Inside the sealed hull of a sewer crawler, a 48 x 88 mm circuit board with 3 mm corner radii lies 0.4 mm above an aluminium deck, which has to take the board's few watts of heat. The layer between them must carry that heat and also keep the board's 48 V copper off the metal. Four M3 screws on a 41 x 60 mm pattern, centred on the board, pass through it into the deck; 60 a year.

Air in a 0.4 mm gap would hold the heat back, and bare contact would short the copper. A soft, filled silicone sheet conducts heat, insulates, and follows the small unevenness of solder and board.

I take 0.5 mm sheet. The four screws press it to 0.4 mm, a squeeze of 20%, so it touches on both sides without bending the board much between the screws. Nothing but the pad stops the screws, and tightened hard they would crush it beside them and bow the board. So each is turned only a fifth of a turn after its head touches the board, which at the 0.5 mm pitch of M3 is the 0.1 mm of squeeze, and medium threadlocker holds it there.

The pad has the board's full outline, 48 x 88 mm with 3 mm corners, because any copper left uncovered could touch the deck. Its four holes are 3.4 mm, so the screws pass without dragging the silicone into their threads.

It is cut by laser from sheet, which needs no die at 60 a year.

The part in build123d (millimetres):

```python
"""Board pad. Leads the main board's heat to the deck, and insulates its copper.."""

from build123d import *

CLEAR = {2: 2.4, 2.5: 2.9, 3: 3.4, 4: 4.5, 5: 5.5, 6: 6.6, 8: 9}
PAD = 0.5
RIGHT, LEFT = SIDES = (-1, 1)
MAIN_BOARD = (48, 88)
MAIN_BOARD_SCREWS = (41, 60)


def grid(size):
    return [(u * size[0] / 2, v * size[1] / 2) for v in SIDES for u in SIDES]


size = MAIN_BOARD
corner = 3
holes = [(CLEAR[3], grid(MAIN_BOARD_SCREWS))]
thickness = PAD

with BuildPart() as board:
    with BuildSketch():
        RectangleRounded(*size, corner)
        for d, places in holes:
            with Locations(*places):
                Circle(d / 2, mode=Mode.SUBTRACT)
    extrude(amount=thickness)

result = board.part
```
